Our palletizing robot's levelling link needs a fixed pivot on the turret. Datum: waist axis at floor level; x rearward, y away from the motors, z up.

The pivot lies along y at x 23, z 590. The link's near face is at y 100; it points from 32° behind upright to 80° forward. The pivot takes two 17 x 40 x 13.25 bearings with a 1.75 circlip between, and a 25 x 40 x 7 seal beside the link. Its cap seats at y 59 with three M4 screws at radius 24.

The turret offers a face at y 88, looking to +y, x 148 to 215, z 210 to 303. It has M12 threads at x 163 and 192, z 226 and 290, and pressed 12 mm dowels at the same x, z 258.

At a hard stop the link pulls with 8 kN. Dusty, splashed halls. 300 a year.

The stop load sizes the foot. With the link 80° forward, 8 kN acts 0.30 m from the middle of the screws: 2.4 kN m. Four M12 screws at 57 kN hold 4 × 57 × 0.15 × 0.035 = 1.2 kN m by friction. The two dowels, 29 mm apart, take the rest at 41 kN each, or about 370 MPa in shear, so they must be hardened.

Ductile iron stands such a blow, and at 300 a year a sand casting needs only a pattern. The shape draws without cores. A tongue 30 mm thick lies on the turret's face, and above it a 30 mm body leans forward to the pivot. A pocket 17 mm deep on the near side leaves a 13 mm web inside a rim.

The boss runs from y 59 to 97, which leaves 3 mm to the link. One bore right through takes bearings and seal, with a groove for the circlip. Head, tongue and dowel holes are cut in one holding, so the pivot stays true to the turret.

The model, in CadQuery:

```python
"""Post."""

import math
import cadquery as cq

SHOULDER_OUT, SHOULDER_Z = 190, 470
SHOULDER = (-SHOULDER_OUT, SHOULDER_Z)
REAR_ARM = (213, 120)
POST_PIN = (SHOULDER[0] + REAR_ARM[0], SHOULDER_Z + REAR_ARM[1])
STOCK, DRAFT = 2.5, 1.2  # castings: machining allowance, and draft in degrees
CAST_RIM = 2 * STOCK  # the round on a faced boss is deeper than its stock, so that facing leaves no square edge
POCKET_RIM = 1  # the round at the mouth of a cast pocket
LEAD_IN = 0.8  # chamfer at the mouth of every seat
PITCH = {3: 0.5, 4: 0.7, 5: 0.8, 6: 1, 8: 1.25, 10: 1.5, 12: 1.75}
CLEAR = {3: 3.4, 4: 4.5, 5: 5.5, 6: 6.6, 8: 9, 10: 11, 12: 13.5}
POINT = math.tan(math.radians(20))  # the cone of a 140 degree carbide drill
LINK_Y = 100
LINK_GAP = 3
BOSS_R, BOSS_L = 28, 38
NEAR_BOSS = (LINK_Y - LINK_GAP - BOSS_L, LINK_Y - LINK_GAP)  # y of the boss's cap face and of its link face
PIN_BEARING_D = 40
PIN_BEARING_W = 13.25
CLIP_T, CLIP_GROOVE, CLIP_SLOT = 1.75, 42.5, 1.85  # the circlip between their cups, DIN 472
PIN_CONE_FROM = 2
CAP_SCREW_R = 24
CLIP_FROM = PIN_CONE_FROM + PIN_BEARING_W


class Round(tuple):
    """A circle (x, y, r) in an outline."""


def polar(r, angle, centre=(0, 0)):
    return centre[0] + r * math.cos(math.radians(angle)), centre[1] + r * math.sin(math.radians(angle))


def ring(r, count, start, centre=(0, 0)):
    return [polar(r, start + 360 * k / count, centre) for k in range(count)]


def grid(us, vs):
    return [(u, v) for u in us for v in vs]


def outline(sketch, *stops):
    """A wire that runs anticlockwise past corners (x, y) or (x, y, radius), and round the outside of circles Round((x, y, r))."""
    sizes = [s[2] if isinstance(s, Round) else 0 for s in stops]
    runs = []
    for k, stop in enumerate(stops):
        nxt = (k + 1) % len(stops)
        a, b = cq.Vector(*stop[:2]), cq.Vector(*stops[nxt][:2])
        heading = math.atan2(b.y - a.y, b.x - a.x) + math.asin((sizes[k] - sizes[nxt]) / (b - a).Length)
        way = cq.Vector(math.cos(heading), math.sin(heading))
        right = cq.Vector(way.y, -way.x)
        runs.append([a + right * sizes[k], b + right * sizes[nxt], way])
    for k, stop in enumerate(stops):
        if len(stop) == 3 and not sizes[k]:
            back = stop[2] * math.tan(runs[k - 1][2].getAngle(runs[k][2]) / 2)
            runs[k - 1][1] = runs[k - 1][1] - runs[k - 1][2] * back
            runs[k][0] = runs[k][0] + runs[k][2] * back
    sketch = sketch.moveTo(runs[0][0].x, runs[0][0].y)
    for (_, last, _), (a, _, _) in zip(runs, runs[1:] + runs[:1]):
        sketch = sketch.lineTo(last.x, last.y)
        if (a - last).Length > 1e-6:
            sketch = sketch.tangentArcPoint((a.x, a.y), relative=False)
    return sketch.close()


def slab(stops, start, end, draft, edge=0):
    """An outline in x and z, extruded along y; it narrows by the draft, and its far edge may be rounded."""
    solid = outline(cq.Workplane("XZ", origin=(0, start, 0)), *stops).extrude(abs(end - start), taper=draft)
    if edge:
        solid = solid.faces("<Y").edges().fillet(edge)
    return solid.mirror("XZ", (0, start, 0)) if end > start else solid


def barrel(r, start, parting, end, at=(0, 0), edge=CAST_RIM):
    """A cast boss along y that is widest at the parting."""
    lean = math.tan(math.radians(DRAFT))
    section = [(0, start), (r - lean * (parting - start), start, edge), (r, parting), (r - lean * (end - parting), end, edge), (0, end)]
    return outline(cq.Workplane("XY", origin=(at[0], 0, at[1])), *section).revolve(360, (0, 0, 0), (0, 1, 0))


TAIL_Y = (-101, 88)
TAIL_Z = (201, 303)
POST_HOLES_X, POST_SCREW_D, POST_DOWEL = (163, 192), 12, (12, 50)  # these hold the post against the levelling link's pull at a hard stop
POST_SCREWS, POST_DOWELS = grid(POST_HOLES_X, (226, 290)), grid(POST_HOLES_X, [258])
POST_Y, POST_FOOT_X, POST_TONGUE, POST_TONGUE_Z = (64, 94), (150, 206), 30, 213
POST_SOLE, POST_PARTING = TAIL_Z[1] + 1.5, TAIL_Y[1] + 1
POST_OUTLINE = [(POST_FOOT_X[0] - 3, POST_SOLE, 4), (POST_FOOT_X[1], POST_SOLE, 4), (POST_FOOT_X[1], 336, 30), (87, 510, 150), Round((*POST_PIN, BOSS_R - 3)), (35, 500, 150)]
POST_POCKET = [(152, 318, 5), (199, 318, 8), (197, 335, 8), (80, 505, 140), (50, 564, 9), (18, 557, 9), (43, 503, 140)]


def at_boss(edge):
    """Whether an edge lies where the post runs into its boss, which is all below the pin."""
    ends = (edge.startPoint(), edge.endPoint())
    return edge.BoundingBox().zmax < POST_PIN[1] - 1 and all(
        math.hypot(p.x - POST_PIN[0], p.z - POST_PIN[1]) < BOSS_R + 0.6 for p in ends
    )


def cast_post():
    tongue = [(POST_FOOT_X[0], POST_TONGUE_Z, 10), (POST_FOOT_X[1] - 1, POST_TONGUE_Z, 10), (POST_FOOT_X[1] - 1, 330, 10), (POST_FOOT_X[0], 330, 10)]
    post = slab(POST_OUTLINE, POST_PARTING, POST_Y[0], DRAFT, 3)
    post = post.union(slab(POST_OUTLINE, POST_PARTING, POST_Y[1], 3, 2.5))

    post = post.cut(slab(POST_POCKET, POST_Y[0] - 0.5, POST_Y[0] + 17, 3, 3))
    mouth = post.faces("<Y").val().innerWires()[0]
    post = post.newObject(mouth.Edges()).fillet(POCKET_RIM)

    post = post.union(slab(tongue, POST_PARTING, TAIL_Y[1] + POST_TONGUE + STOCK, DRAFT))
    post = post.union(slab(tongue, POST_PARTING, TAIL_Y[1] - STOCK, DRAFT))

    post = post.union(barrel(BOSS_R + 0.5, NEAR_BOSS[0] - STOCK, POST_PARTING, NEAR_BOSS[1] + STOCK, POST_PIN))
    return post.edges().filter(at_boss).fillet(4)


def machine_head(post):
    """A link pivot's boss: one bore right through for both cups and the seal, the circlip's groove, and three screws for the cap."""
    cap, link = NEAR_BOSS
    for level, depth in ((cap, STOCK + 0.5), (link, -STOCK - 0.5)):
        post = post.cut(cq.Workplane("XZ", origin=(POST_PIN[0], level, POST_PIN[1])).circle(BOSS_R + 2).extrude(depth))

    r = (PIN_BEARING_D - 0.04) / 2  # P7
    groove = cap + CLIP_FROM - (CLIP_SLOT - CLIP_T) / 2
    bore = (
        cq.Workplane("XY", origin=(POST_PIN[0], 0, POST_PIN[1]))
        .polyline([
            (0, cap),
            (r + LEAD_IN, cap),
            (r, cap + LEAD_IN),
            (r, groove),
            (CLIP_GROOVE / 2, groove),
            (CLIP_GROOVE / 2, groove + CLIP_SLOT),
            (r, groove + CLIP_SLOT),
            (r, link - LEAD_IN),
            (r + LEAD_IN, link),
            (0, link),
        ])
        .close()
        .revolve(360, (0, 0, 0), (0, 1, 0))
    )
    post = post.cut(bore)

    size, depth = 4, 10
    core = round(size - PITCH[size] + 0.01, 1) / 2
    drilled = depth + 2.5 * PITCH[size]  # a blind tapped hole is drilled on past its end
    screw = (
        cq.Workplane("XY")
        .polyline([
            (0, cap - 0.5),
            (size / 2, cap - 0.5),
            (size / 2, cap + depth),
            (core, cap + depth),
            (core, cap + drilled),
            (0, cap + drilled + core * POINT),
        ])
        .close()
        .revolve(360, (0, 0, 0), (0, 1, 0))
    )
    for x, z in ring(CAP_SCREW_R, 3, 60, POST_PIN):
        post = post.cut(screw.translate((x, 0, z)))
    return post


def machine_tongue(post):
    middle = sum(POST_FOOT_X) / 2
    front = cq.Workplane("XZ", origin=(middle, TAIL_Y[1], POST_SOLE - 49)).rect(80, 98).extrude(STOCK + 0.5)
    back = cq.Workplane("XZ", origin=(middle, TAIL_Y[1] + POST_TONGUE, 273)).rect(66, 130).extrude(-STOCK - 0.5)
    post = post.cut(front).cut(back)

    through = -(POST_TONGUE + STOCK + 1)
    for places, size in (
        (POST_SCREWS, CLEAR[POST_SCREW_D]),
        (POST_DOWELS, POST_DOWEL[0] + 0.02),  # F7
    ):
        holes = cq.Workplane("XZ", origin=(0, TAIL_Y[1], 0)).pushPoints(places).circle(size / 2).extrude(through)
        post = post.cut(holes)
    return post


def make_post():
    return machine_tongue(machine_head(cast_post()))


result = make_post()
```
